When our toy robot is folded into a game, the top of its head faces the player, and we want a printed panel there. The surface is smooth chromed plastic. Its flat part is 16.0 mm wide and 9.4 mm deep, and beyond that the sides are rounded and the front edge is bevelled.

Children flip the head with a thumb right on this spot, so the panel must not lift at its corners or stand up enough to be picked off. It sees sweaty hands and the odd spill, no more. It is put on by hand on the line. We need 100,000 a year.

A self-adhesive PET film fits: it takes print, stands moisture and does not tear when rubbed. It is 0.1 mm thick, so a thumbnail finds little edge to catch.

At 15 by 8.4 mm it leaves 0.5 of the flat free on every side. Even with a simple locating jig on the line, placing and die cutting can together be out by some 0.4. A panel of 16 by 9 mm would fill the flat: in depth it would leave about 0.2 at front and back, and across the width nothing, so the least error would put one end over the rounding, where it can start to lift. The corners are rounded to 0.8, because a sharp corner is where a thumb starts to peel a label. The plain outline is die cut from printed film on a roll.

The part in CadQuery (millimetres):

```python
"""Head label."""

import cadquery as cq

LABEL_T, LABEL_R = 0.1, 0.8
HEAD_LABEL = (15, 8.4)  # 0.5 inside the flat on every side, as placing and die cutting can be 0.4 out

result = (
    cq.Workplane("XY")
    .rect(*HEAD_LABEL)
    .extrude(LABEL_T)
    .edges("|Z")
    .fillet(LABEL_R)
)
```
